Please design the coloured strip that dresses the upper flank of a toy gauntlet's forearm, on the thumb side. It also hides a screw that a repairer must be able to reach again.

Measure from the wrist axis on the middle plane: back, up and out. The flank is a flat-looking but twisted face. Its lower edge is 56 out and 7 up all along. Its top edge runs from 28 back, 33 out, 39 up to 240 back, 54 out, 55 up. The shell is ABS and has three 3 mm holes, square to the middle plane, at 86 back and 27.2 up, 140 and 38, and 182 and 40. The screw lies in a 6.4 mm well at 110 back, 38.2 up. Other trim begins 217 back, and a switch's slider below reaches 23 up.

The strip carries no load, but children will pick at its edges. We need 100,000 a year.

The strip has to lie close on a twisted face, hide one well and still come off. I mould it in ABS, coloured right through, so that scratches don't show another colour.

Both faces follow the flank, so the strip is about 2.15 mm thick all along and its edge stands evenly proud. A flat strip would gape at one end, because the flank leans in at the wrist and is nearly upright at the elbow.

Three 2.8 mm pegs enter the shell's holes by 2 mm and fix the position. They point straight across the toy, along the mould's pull, so no slide is needed. Adhesive tape does the holding; cement would shut the screw in for good.

The outline runs from 53 to 191 back and covers the well with material on all sides. Two slanted bars stand 0.5 mm higher as decoration. The lower front corner is rounded to 3 mm and the two rear ones to 1.5.

From 105 to 173 back and at the front end, the outline ends 1 mm below the flank's top edge, and the bars stop short of the outline. An upper edge 2 to 1 mm above the flank's, or a front end 0.9 mm above it, would let a child's nail get behind the strip. The upper edge, as drawn, still leaves 2.8 mm of strip above the well.

The part in CadQuery (millimetres):

```python
"""Thumb side strip. x runs back from the wrist axis, which lies at z = 100; out is toward -y from the middle plane."""

import cadquery as cq
from math import hypot, radians, tan

SIDE = "XZ"
DRAFT = 1
PLAY = 0.2  # of a peg in its hole, on the diameter
PEG = 3
ARM_OUT, CREASE = 54, (56, 107)  # side wall; out and z of the crease above it
SHOULDER = ((28, 33, 139), (240, 54, 155))  # x, out, z at both ends of the top edge
STRIP_PEGS = [(86, 127.2), (140, 138), (182, 140)]
STRIP_T = 2.2
TRIM_GAP = 0.05  # between the trim and the flank


def prism(points, a, b):
    """A straight prism from a to b out, through corners (x, z), or (x, z, radius) where they are rounded."""
    body = cq.Workplane(SIDE).workplane(offset=a).polyline([p[:2] for p in points]).close().extrude(b - a)
    for p in points:
        if len(p) == 3:
            middle = (p[0], -(a + b) / 2, p[1])
            body = body.edges(cq.selectors.NearestToPointSelector(middle)).fillet(p[2])
    return body


def ruled(*sections):
    """The solid with straight flanks through sections, each a list of corners in space."""
    wires = [cq.Wire.makePolygon([cq.Vector(*p) for p in s], close=True) for s in sections]
    return cq.Solid.makeLoft(wires, True)


def shoulder(x):
    """Out and z of the forearm's top edge."""
    (x0, out0, z0), (x1, out1, z1) = SHOULDER
    s = (x - x0) / (x1 - x0)
    return out0 + s * (out1 - out0), z0 + s * (z1 - z0)


def flank_out(x, z):
    (out, top), (wide, low) = shoulder(x), CREASE
    return wide + (out - wide) * (z - low) / (top - low)


def flank(proud):
    """All within the forearm's twisted flank, which leans in at the wrist and stands upright at the elbow."""
    sections = []
    for x in (5, 265):
        (out, top), (wide, low) = shoulder(x), CREASE
        z, slant = low + 1.25 * (top - low), hypot(1, (wide - out) / (top - low))
        edge = [(-2, z), (flank_out(x, z) + proud * slant, z), (wide + proud * slant, low), (ARM_OUT + proud, low - 8), (ARM_OUT + proud, -5), (-2, -5)]
        sections.append([(x, -out, z) for out, z in edge])
    return cq.Workplane(obj=ruled(*sections))


def on_flank(points, low, high):
    """A layer of that outline which follows the flank."""
    return prism(points, 25, 70).intersect(flank(high)).cut(flank(low))


def peg(x, z):
    """A peg that locates a piece on the forearm's flank; it narrows inward by the draft."""
    face = flank_out(x, z)
    r, length = (PEG - PLAY) / 2, 3
    return cq.Workplane(
        obj=cq.Solid.makeCone(
            r,
            r - length * tan(radians(DRAFT)),
            length,
            pnt=cq.Vector(x, -(face + 1), z),
            dir=cq.Vector(0, 1, 0),
        )
    )


# The upper edge ends 1 below the flank's top edge, so that no nail gets behind it.
shape = [(53, 139.9), (63.6, 140.7), (78.3, 129.2), (102, 131.4), (101, 140.4), (99.4, 142), (105.3, 143.8), (172.8, 148.9), (176, 147), (191, 148, 1.5), (191, 133.6, 1.5), (71, 123.3, 3)]
strip = on_flank(shape, TRIM_GAP, STRIP_T)
for x in (112, 124):
    strip = strip.union(on_flank([(x, 137), (x + 3.2, 137.2), (x + 4.6, 144.2), (x + 1.4, 144)], 1, STRIP_T + 0.5))
for at in STRIP_PEGS:
    strip = strip.union(peg(*at))

result = strip
```
